A cargo aeroplane is loaded through an opening in its flat side wall, 230 mm long and 87 mm high with 12 mm corners. We need the door, 30 a year. It must come off with one hand, need no tool, and stay on in flight at about 20 m/s.

Take the opening's front lower corner as datum. The wall is 3 mm thick. It has four 8.4 mm holes, 9 mm ahead of the opening and 9 mm behind it, at heights of 12 and 70 mm. At the bottom of each hole, 3 mm in, is the face of an 8 x 3 mm magnet. The wing's underside is 30 mm above the opening, and a socket flange starts 40 mm behind it. The cargo is strapped down and never leans on the door.

Nothing pushes on this door but air, so a flat sheet of 3 mm foam, laser-cut, is enough. It lies on the outside of the wall and overlaps the opening by 18 mm all round, which makes it 266 x 123 mm. That stays 12 mm below the wing and 22 mm clear of the socket.

The overlap also covers the four holes in the wall. An 8 x 3 mm magnet is glued to the door's inner face at each. It drops into its hole and meets the frame's magnet, so the four act as pegs: they take the sideways drag, and the magnets only have to hold the door in.

An 18 mm finger hole sits at mid-height, 25 mm from the opening's rear edge. It lies over the opening, so a fingertip can reach behind the sheet and pull. The outer corners have a 10 mm radius.

The part in FreeCAD (millimetres):

```python
"""Cargo door. x runs aft, y up and z outward from the inner face; the opening's front lower corner lies at (20, 78)."""

import FreeCAD as App
import Part
from FreeCAD import Vector

DOOR = (20, 250, 78, 165)
DOOR_LAP = 18
DOOR_T = 3


def rect(x0, x1, y0, y1, r, thick):
    box = Part.makeBox(x1 - x0, y1 - y0, thick, Vector(x0, y0, 0))
    corners = [e for e in box.Edges if abs(e.CenterOfMass.z - thick / 2) < 1e-6]
    return box.makeFillet(r, corners)


def discs(d, at, thick):
    return [Part.makeCylinder(d / 2, thick + 2, Vector(x, y, -1)) for x, y in at]


door = rect(DOOR[0] - DOOR_LAP, DOOR[1] + DOOR_LAP, DOOR[2] - DOOR_LAP, DOOR[3] + DOOR_LAP, 10, DOOR_T)
result = door.cut(discs(18, [(DOOR[1] - 25, (DOOR[2] + DOOR[3]) / 2)], DOOR_T))
Part.show(result)
```
